This body holds the bearings, light source, lens and board of an optical encoder in line, within a 62 mm bore; 20,000 are made a year. From its front face, two bearings of 21 mm outside and 5 mm width lie side by side from 2.5 to 12.5 mm, a 36 mm disc turns at 15 to 16 mm, and a 49 mm board sits at 18.5 mm on three M2 screws, on a 43 mm circle at 60, 180 and 300 degrees, its receiver 0.3 mm from the disc. At 15.5 mm radius and 225 degrees stand a diode (4.7 mm can, 5.4 mm rim from 4.7 to 5 mm, wires leading outward) and a lens of 6 x 2.5 mm at 10 mm. Two spring arms 18 mm wide hold the body at 22 mm either side of the axis, at 90 and 270 degrees, each by two M3 screws 11 mm apart at 8.5 mm, and need free length ahead of 5.5 mm.

The disc's 0.3 mm gap depends on bearing seat and board face being true to each other, so the body is turned from 6061-T6 bar and then milled and drilled. A casting would need the same cuts.

The bearing bore is 21.03 mm, which leaves a film for adhesive; a jig sets the disc's height while it cures. A front lip of 18.5 mm bore ends 2.2 mm from the front face, 0.3 mm short of the outer rings. If it touched them at 2.5 mm, the jig could lift the disc toward the receiver but couldn't lower it. The adhesive alone holds the rings at the height set. Behind the bearings the bore opens to 38 mm, 1 mm clear of the disc all round, and the 5 mm rim that remains takes the board's M2 threads.

The outside is 48 mm, with flats at 22 mm for the arms. Over the first 5.5 mm it is necked to 42 mm, so each arm has 1 mm behind it and can bend there.

One 4.8 mm hole carries the light, stepped to 6.1 mm for the lens, so both share an axis. A slot 5.6 mm wide in the front face takes the diode's rim and leads its wires out.

The part in CadQuery (millimetres):

```python
"""Encoder body."""

from math import cos, radians, sin, tan
import cadquery as cq

TAP_DRILL = {2: 1.6, 2.5: 2.05, 3: 2.5, 4: 3.3, 5: 4.2, 6: 5}
PITCH = {2: 0.4, 2.5: 0.45, 3: 0.5, 4: 0.7, 5: 0.8, 6: 1}
SHORT_THREAD = 5.5
SLIP = 0.1
BOND = 0.03
ENCODER_BEARING = (12, 21, 5, 14.9)  # 6801
FLEXURE_LEG = 22
FLEXURE_BODY_SCREW = 8.5
FLEXURE_SCREW_PITCH = 11
FLEX_ROOM = 1  # between flexure and body, but for the flats under its screws
ENCODER_D, ENCODER_L, ENCODER_ROOM, ENCODER_FLOOR = 48, 18.5, 38, 12.5
ENCODER_NECK_D, ENCODER_NECK_L = 2 * (FLEXURE_LEG - FLEX_ROOM), 5.5
ENCODER_SEATS, ENCODER_LIP_D = (2.5, 7.5), 18.5
JIG_ROOM = 0.3  # between lip and outer rings, so that the jig can lower the disc too
TRACK_R = 15.5
TRACK_ANGLE = 225
BOARD_CIRCLE = 43
BOARD_ANGLES = (60, 180, 300)
DIODE_Z = 4.7
DIODE_HOLE = 4.8
DIODE_SLOT = 5.6
DIODE_RIM = (5.4, 0.3)
LENS_D = 6
LENS_T = 2.5
LENS_Z = 10


def polar(radius, angle):
    return radius * cos(radians(angle)), radius * sin(radians(angle))


def revolved(corners):
    """A section of (radius, z), revolved about the axis."""
    return cq.Workplane("XZ").polyline(corners).close().revolve(360, (0, 0, 0), (0, 1, 0))


def tap_depths(size, thread):
    """How deep a blind hole is drilled for a thread of that length."""
    return thread + 3 * PITCH[size]


def tapped_hole(size, thread):
    """A blind tapped hole that goes down from z = 0."""
    core, depth = TAP_DRILL[size] / 2, tap_depths(size, thread)
    return revolved([(0, 0), (size / 2, 0), (size / 2, -thread), (core, -thread), (core, -depth),
                     (0, -depth - core / tan(radians(59)))]).val()


def encoder_body_bore():
    """From the front face to the rear face."""
    r, lip, seat = (ENCODER_BEARING[1] + BOND) / 2, ENCODER_LIP_D / 2, ENCODER_SEATS[0] - JIG_ROOM
    return [(lip, 0), (lip, seat), (r, seat), (r, ENCODER_FLOOR - 0.3), (r + 0.3, ENCODER_FLOOR),
            (ENCODER_ROOM / 2, ENCODER_FLOOR), (ENCODER_ROOM / 2, ENCODER_L)]


def encoder_flat(side):
    """The flat for one of the flexure's arms, about the middle of its two screws."""
    return cq.Plane(origin=(0, side * FLEXURE_LEG, FLEXURE_BODY_SCREW), xDir=(1, 0, 0), normal=(0, side, 0))


rim, neck = ENCODER_D / 2, ENCODER_NECK_D / 2
body = revolved([*encoder_body_bore(), (rim, ENCODER_L), (rim, ENCODER_NECK_L), (neck, ENCODER_NECK_L), (neck, 0)])
body = body.intersect(cq.Workplane("XY").box(ENCODER_D + 2, 2 * FLEXURE_LEG, 3 * ENCODER_L))

flexure_hole = tapped_hole(3, SHORT_THREAD)
for side in (1, -1):
    body = body.cut(
        cq.Workplane(encoder_flat(side))
        .rarray(FLEXURE_SCREW_PITCH, 1, 2, 1)
        .eachpoint(lambda loc: flexure_hole.moved(loc), useLocalCoordinates=True)
    )

# the light's way, the seat of the lens, and a slot for the diode's rim and wires
track = polar(TRACK_R, TRACK_ANGLE)
body = (
    body
    .cut(cq.Workplane("XY").center(*track).circle(DIODE_HOLE / 2).extrude(ENCODER_L))
    .cut(cq.Workplane("XY").workplane(offset=LENS_Z).center(*track).circle(LENS_D / 2 + SLIP / 2).extrude(LENS_T))
    .cut(
        cq.Workplane("XY")
        .center(*polar((TRACK_R + rim) / 2, TRACK_ANGLE))
        .slot2D(rim - TRACK_R + DIODE_SLOT, DIODE_SLOT, TRACK_ANGLE)
        .extrude(DIODE_Z + DIODE_RIM[1])
    )
)

board_hole = tapped_hole(2, SHORT_THREAD)
for angle in BOARD_ANGLES:
    body = body.cut(cq.Workplane(obj=board_hole.translate(cq.Vector(*polar(BOARD_CIRCLE / 2, angle), ENCODER_L))))

result = body
```
